A motor driver board needs a mount that also leads its heat into the robot's aluminium deck. Positions are from the board's centre.

- Board: 90 × 72 × 1.6 mm, four 3.2 mm holes at (±40.5, ±31.5). Soldered tails stand up to 4 mm out of its underside.
- Heat: allow 5 W from six transistors, which leaves the underside in an area 36 × 18 mm centred at (-10, -7).
- Between board and mount lies a soft thermal pad of that size, 1 mm thick. It should be squeezed by about 0.2 mm.
- Deck: 4.76 mm thick, with 3.4 mm holes under the board's own. Its underside is open to a screwdriver.
- The board must stay within 12 mm of the deck, and board and mount must come out together.
- No fan; indoor air.
- Build rate: 100 a year.

The heat should go straight down, so one aluminium piece fills the way from pad to deck. A ridge of the pad's own size, 36 × 18 mm, rises to 7.2 mm. The board lies at 8 mm, and the 0.8 mm between them squeezes the pad by 0.2 mm. Along the ridge, 5 W costs only about 0.3 °C.

Elsewhere the piece is a 3 mm plate with the board's outline, which spreads the heat over the deck. It leaves 5 mm under the board for the 4 mm solder tails.

Four corner bosses, 7.5 mm across and 8 mm high, carry the board. Each is threaded M3 right through: the board is screwed on from above, the whole from below the deck. So board and sink come out as one.

Ridge, bosses and plate top are all milled from above in one setting, which keeps their heights true to each other. The piece is tumbled and left bare.

The part in CadQuery (millimetres):

```python
"""Heat sink."""

import cadquery as cq


def four(x, y, about=(0, 0)):
    """The corners of a rectangle."""
    return [(about[0] + i * x, about[1] + j * y) for j in (-1, 1) for i in (1, -1)]


BOARD_R = 3
BOARD_INSET = 4.5
BOARD_LIFT = 8
DRIVER_SIZE = (90, 72)
SINK_BASE = 3
SINK_BOSS = 7.5
THERMAL_GAP = 0.8
SINK_RIDGE, SINK_RIDGE_AT = (36, 18), (-10, -7)  # under the six MOSFETs
UP = (True, True, False)


def board_holes(size, about=(0, 0)):
    return four(size[0] / 2 - BOARD_INSET, size[1] / 2 - BOARD_INSET, about)


ridge = (
    cq.Workplane("XY")
    .box(*SINK_RIDGE, BOARD_LIFT - THERMAL_GAP, centered=UP)
    .edges("|Z")
    .fillet(2)
    .translate((*SINK_RIDGE_AT, 0))
)
bosses = (
    cq.Workplane("XY")
    .pushPoints(board_holes(DRIVER_SIZE))
    .circle(SINK_BOSS / 2)
    .extrude(BOARD_LIFT)
)
sink = (
    cq.Workplane("XY")
    .box(*DRIVER_SIZE, SINK_BASE, centered=UP)
    .edges("|Z")
    .fillet(BOARD_R)
    .union(ridge)
    .union(bosses)
    .copyWorkplane(cq.Workplane("XY", origin=(0, 0, BOARD_LIFT)))
    .pushPoints(board_holes(DRIVER_SIZE))
    .hole(3)  # M3 right through
)

result = sink
```
